- The scrubbing surface of one roller half on a pool robot.
- It goes on a tapered plastic tube. Datum: the tube's closed end, z = 0. The tube is 60.8 mm across there and 64 mm at z 168.8, where a wheel flange closes it off.
- Two opposite keys on the tube stand 1 mm proud and widen from 2.2 mm at the closed end to 5.2 mm at the flange.
- A foam grip ring, 66 mm bore, 100 mm outside and 30 mm wide, sits over the sleeve from z 111.8 to 141.8.
- The pool surface lies 50 mm from the axis.
- 3 N m at 48 rpm, and up to 6 N m at peak, in both directions.
- Chlorinated water, grit, tiles and steps.
- A wear part: it must pull off without tools once the roller is out.
- 32,000 a year.

Fins that bend thousands of times an hour against tile call for a tough rubber. I choose NBR, pressed on a mandrel between four radial jaws. Sun and chlorine will age it, so it is made to be replaced.

The sleeve is 3 mm thick and its bore is 1.3 mm under the tube's size, so it grips by stretch. Grooves over the two keys take the torque: 6 N m at 32 mm is about 190 N, shared by two flanks 164 mm long.

Sixteen fins, 2 mm thick, reach out to 50 mm. Slits 8 mm deep cut their tips into short tongues that follow grout lines separately. A small cross fin behind each tongue props it. Slits and cross fins lie in the jaws' line of draw, and the fins between the partings bend as the jaws open.

A bare band 30 mm wide leaves room for the foam ring, which stretches over the sleeve.

CAD program (CadQuery, mm):

```python
"""Brush sleeve. Slit fins with small cross fins, and a bare band for the climbing ring; z = 0 at the tube's closed end."""

import math
import cadquery as cq

WHEEL_Y = 171
TUBE_D = 64
TUBE_Y = 2.2
BRUSH_R, FINS, FIN_T, SLEEVE_T, SLEEVE_Y, SLEEVE_L = 50, 16, 2, 3, 4, 164
RING_Y, RING_W = 114, 30


def tan(degrees):
    return math.tan(math.radians(degrees))


def pin(d, root, tip, draft=0.6):
    """A round boss or core pin along z, d across at its root and narrowing toward its tip."""
    length = abs(tip - root)
    cone = cq.Solid.makeCone(d / 2, d / 2 - length * tan(draft), length, cq.Vector(0, 0, root), cq.Vector(0, 0, tip - root))
    return cq.Workplane(obj=cone)


TUBE_DRAFT = 0.55


def tube_d(y):
    return TUBE_D - 2 * (WHEEL_Y - y) * tan(TUBE_DRAFT)


def tube_keys(more=0):
    """The keys that turn the brush."""
    return (
        cq.Workplane("XY")
        .rect(tube_d(TUBE_Y) + 2 + 2 * more, 2.2 + 2 * more)
        .workplane(offset=WHEEL_Y - TUBE_Y)
        .rect(tube_d(WHEEL_Y) + 2 + 2 * more, 5.2 + 2 * more)
        .loft(ruled=True)
    )


start, end, band = SLEEVE_Y - TUBE_Y, SLEEVE_Y + SLEEVE_L - TUBE_Y, RING_Y - TUBE_Y
bore, root = tube_d(SLEEVE_Y + SLEEVE_L) - 1.3, TUBE_D / 2
cells = [(a + (b - a) * k / n, (b - a) / n) for a, b, n in ((start, band, 7), (band + RING_W, end, 2)) for k in range(n)]

fin = cq.Workplane("XZ")
for a, b in ((start, band), (band + RING_W, end)):
    fin = fin.moveTo((root + BRUSH_R) / 2, (a + b) / 2).rect(BRUSH_R - root, b - a)
fin = fin.extrude(FIN_T / 2, both=True)
slits = (
    cq.Workplane("XZ")
    .pushPoints([(BRUSH_R, z) for z, _ in cells if z not in (start, band + RING_W)])
    .rect(16, 1.4)
    .extrude(FIN_T, both=True)
)
fin = fin.cut(slits)
for z, length in cells:
    cross_fin = (
        cq.Workplane("XY", origin=(0, 0, z + length / 2))
        .polyline([(root, 0), (BRUSH_R - 1, 0), (BRUSH_R - 1, 1.6), (root - 1, 8)])
        .close()
        .extrude(0.8, both=True)
    )
    fin = fin.union(cross_fin)

fins = cq.Workplane("XY").polarArray(0, 0, 360, FINS).eachpoint(lambda loc: fin.val().moved(loc))
sleeve = (
    pin(bore + 2 * SLEEVE_T, end, start, TUBE_DRAFT)
    .union(fins)
    .cut(pin(bore, end, start, TUBE_DRAFT))
    .cut(tube_keys(0.05))
)

result = sleeve
```
